A vertical post hangs a tool from a manipulator's arm and must come off at either end. Needed: the joint piece for each end of the post, 24 a year.

1. The post is a steel tube, 89 mm outside with a 6 mm wall.
2. The faces above and below are 166 mm across, with six M10 threads on a 140 mm circle, the first at 30°.
3. The lower neighbour has a centring spigot, 49.7 mm across and 5 mm high.
4. A 17 mm hose bundle runs down the middle.
5. The screws are M10 x 30 and need at least 12 mm of thread in the neighbour. A hex key must reach them beside the post.
6. Each joint carries 230 kg and 1.1 kN m of tilt, indoors.

Each end gets a flat ring of S355, laser cut and welded to the post. It is 166 mm across to match the faces, with six 11 mm holes on the 140 mm circle.

Tilt and weight pull the worst screw with 1.1 kN m / (3 x 0.07 m) + 2.3 kN / 6 = 5.6 kN. That bends the ring over the 25.5 mm between screw circle and post. At 16 mm thick, the 47 mm of ring that serves each screw sees about 72 MPa. The 30 mm screw then keeps 14 mm for the neighbour's thread.

The 50 mm hole centres the spigot with 0.3 mm of play and passes the hoses. The post's wall lies 17 mm inside the screw heads, which leaves room for the weld and the key. Both ends use the same ring.

CAD program (build123d, mm):

```python
"""Post flange."""

from math import cos, radians, sin
from build123d import *

CLEAR = {3: 3.4, 4: 4.5, 5: 5.5, 6: 6.6, 8: 9, 10: 11, 12: 13.5, 16: 17.5, 20: 22}
POST_FLANGE, POST_PCD = (166, 16), 140


def polar(r, angle):
    return r * cos(radians(angle)), r * sin(radians(angle))


def bolt_circle(pcd, count, start=0, centre=(0, 0)):
    return shifted([polar(pcd / 2, start + 360 * k / count) for k in range(count)], *centre)


def shifted(points, dx, dy=0):
    return [(x + dx, y + dy) for x, y in points]


def holes(d, points=((0, 0),)):
    """Through holes along z in the piece being built."""
    with Locations(*points):
        Cylinder(d / 2, 4000, mode=Mode.SUBTRACT)


def boss(d, height, places=((0, 0, 0),)):
    with Locations(*places):
        Cylinder(d / 2, height, align=(Align.CENTER, Align.CENTER, Align.MIN))


POST_BOLTS = bolt_circle(POST_PCD, 6, 30)
hole = CLEAR[10]

with BuildPart() as ring:
    boss(*POST_FLANGE)
    holes(50)
    holes(hole, POST_BOLTS)

result = ring.part
```
